If a robot's waist drive runs away, this part hits a stop on the base and ends the turn. It hangs under the turning frame, 169 mm from the waist axis. Heights are measured down from the frame's seat face.

- Frame bore 28 mm, 35 mm deep, above the seat face. The face lies in a recess 33 mm across and 8 mm deep.
- An M8 lock screw comes in from the side, 17 mm above the face.
- The stop on the base is a round post of 20 mm, whose top lies 68.3 mm below the face.
- Other fixed parts reach up to 84.5 mm below the face and must not be touched. Elsewhere the base lies at most 100 mm below it.
- The drive's peak torque of 2,450 N m must be held without damage.
- In a runaway at full speed this part may be spoilt, but not the casting, and it must be quick to replace.
- Need: 1,500 a year, plus spares.

The peak torque pushes with 2,450 / 0.169 = 14.5 kN. It acts about 75 mm below the seat, which bends the neck with 1,090 N m.

The 28 mm neck then sees about 510 MPa. Quenched and tempered 42CrMo4 bears that; plain mild steel would bend. A harder hit bends the pin before it breaks the iron around it.

The hanging part is 32 mm thick, as much as the 33 mm recess lets in, and its shoulder sets the height. It is 82 mm long, so it overlaps the post by 13.7 mm and passes the fixed parts with 2.5 mm to spare.

The neck is 34 mm long and 0.04 mm loose in its bore, so it comes out once the lock screw is slack. To leave the bore and clear the recess it must drop 34 + 8 = 42 mm, though, and over the plain base it has 18 at most, so the frame would have to be lifted first. The base's designer is therefore asked for a notch to draw the pin into, at one place on its way round. A straight pin's end goes down to 82 + 42 = 124 mm below the face, and the low corner of a bent one about 2 mm further. The notch's floor is to lie 130 mm below the face, which leaves 4 mm for the rough casting, with the base's wall led round underneath. The notch is 60 mm wide, which leaves room for a bent pin, and runs from 150 mm off the waist axis out through the base's rim. Only with that notch in the base is the pin quick to replace; the pin itself stays as it is. Two diameters in a row are plain turning, and zinc keeps off rust.

The part in build123d (millimetres):

```python
"""Waist stop pin. It bends in a runaway, and is then drawn out and renewed. z runs down from the frame's seat face."""

from build123d import *

EDGE = 0.5  # chamfer on turned edges
SLIP = 0.04  # clearance of spigots and journals
STOP_PIN_D = 32
STOP_PIN_L = 82
PIN_SPIGOT = (28, 34)


def outline(corners, radius=0):
    """A face through corners; a corner is (u, v), or (u, v, its own radius)."""
    face = Face(Wire.make_polygon([(c[0], c[1], 0) for c in corners]))
    for c in corners:
        if r := c[2] if len(c) > 2 else radius:
            face = face.fillet_2d(r, [face.vertices().sort_by_distance((c[0], c[1], 0))[0]])
    return face if face.normal_at().Z > 0 else -face


def lathed(corners, place=Location()):
    """A solid of revolution through corners (r, z) or (r, z, radius)."""
    return place * Solid.revolve(Plane.XZ * outline(corners), 360, Axis.Z)


def stepped(steps, start, side, edge):
    """The corners of lengths (d, length) in a row, chamfered where they stand out. side: 1 outside, -1 in a bore."""
    corners, z = [], start
    for k, (d, length) in enumerate(steps):
        for end, other in ((0, steps[k - 1][0] if k else None), (1, steps[k + 1][0] if k + 1 < len(steps) else None)):
            level, r = z + end * length, d / 2
            proud = d and (other is None or other and side * (d - other) > 2.5 * edge)
            corners += [(r - side * edge, level), (r, level + (1 - 2 * end) * edge)][::1 - 2 * end] if proud else [(r, level)]
        z += length
    return corners


def turned(outside, inside=(), start=0, edge=EDGE):
    """A turned blank along z: outside and inside are rows of (diameter, length); a diameter of 0 is solid."""
    inside = inside or [(0, sum(length for _, length in outside))]
    add(lathed(stepped(outside, start, 1, edge) + stepped(inside, start, -1, edge)[::-1]))


with BuildPart() as pin:
    turned([(PIN_SPIGOT[0] - SLIP, PIN_SPIGOT[1]), (STOP_PIN_D, STOP_PIN_L)], start=-PIN_SPIGOT[1])

result = pin.part
```
